- Job: keep a flexible cable conduit from rubbing on the corner of an electronics box on a moving robot.
- Datum: the midpoint between two M3 threads in the box's upright end wall, one 28 mm above it and one 28 mm below. The wall is 5 mm thick.
- Towards the corner the wall stays flat for 20 mm from the line of the threads, then rounds off.
- The box's rim is 45 mm above the datum, and the flat wall ends 45 mm below it.
- The conduit should be held about 15 mm or more off the wall.
- Load: only the conduit's sideways push as the robot moves.
- Surroundings: weld dust and spatter.
- Quantity: 400 a year.

A light push and two small threads call for no more than an angle. It is cut by laser from 1.9 mm DC01 sheet, rounded along three edges, bent once and zinc plated.

The foot lies on the wall and reaches 18 mm towards the corner, which keeps it on the flat part. There it turns up into a rib 18 mm high that the conduit slides against. The inner bend radius equals the sheet's thickness, so the conduit's side of the bend is round. But it is the rib's free edge that keeps the conduit off the wall, and a square laser cut there would chafe the conduit. So both sides of that edge are rounded to 0.9 mm, which leaves a flat of only 0.1 mm between them, and the rib's two free corners to 5 mm. The 0.9 mm rounding runs on round the corners and along both ends of the bracket.

The bracket is 84 mm long and leaves 3 mm to the rim and to the end of the flat wall. The foot also runs 10 mm past the screws on the other side, so that a push on the rib presses it down on the wall. Two 3.4 mm holes take the M3 screws.

The part in CadQuery (millimetres):

```python
"""Box bracket. Fends the conduit off the box's corner.

The origin is the datum, on the wall's outer face: x runs up the wall, y towards the corner and z off the wall.
"""

import cadquery as cq

CLEAR = {3: 3.4, 4: 4.5, 5: 5.5, 6: 6.6, 8: 9, 10: 11, 12: 13.5, 16: 17.5, 20: 22}

DRUM_SHEET = 1.9
RIB_CORNER, RIB_ROUND = 5, 0.9  # radii of the rib's free corners, and of both sides of its free edge
BRACKET_TAPS = [(-28, 0), (28, 0)]
BRACKET = (84, -10, 18, 18)  # its length, the foot's two edges, the rib's height

length, start, end, height = BRACKET
bend = 2 * DRUM_SHEET  # outer radius of the bend

bracket = (
    cq.Workplane("YZ")
    .moveTo(start, 0)
    .lineTo(end - bend, 0)
    .tangentArcPoint((end, bend), relative=False)
    .lineTo(end, height)
    .lineTo(end - DRUM_SHEET, height)
    .lineTo(end - DRUM_SHEET, bend)
    .tangentArcPoint((end - bend, DRUM_SHEET), relative=False)
    .lineTo(start, DRUM_SHEET)
    .close()
    .extrude(length / 2, both=True)
)
bracket = bracket.faces(">Z").edges("|Y").fillet(RIB_CORNER)
bracket = bracket.faces(">Z").edges("|X").fillet(RIB_ROUND)  # it runs on round the corners and along both ends

holes = cq.Workplane("XY").pushPoints(BRACKET_TAPS).circle(CLEAR[3] / 2).extrude(DRUM_SHEET)

result = bracket.cut(holes)
```
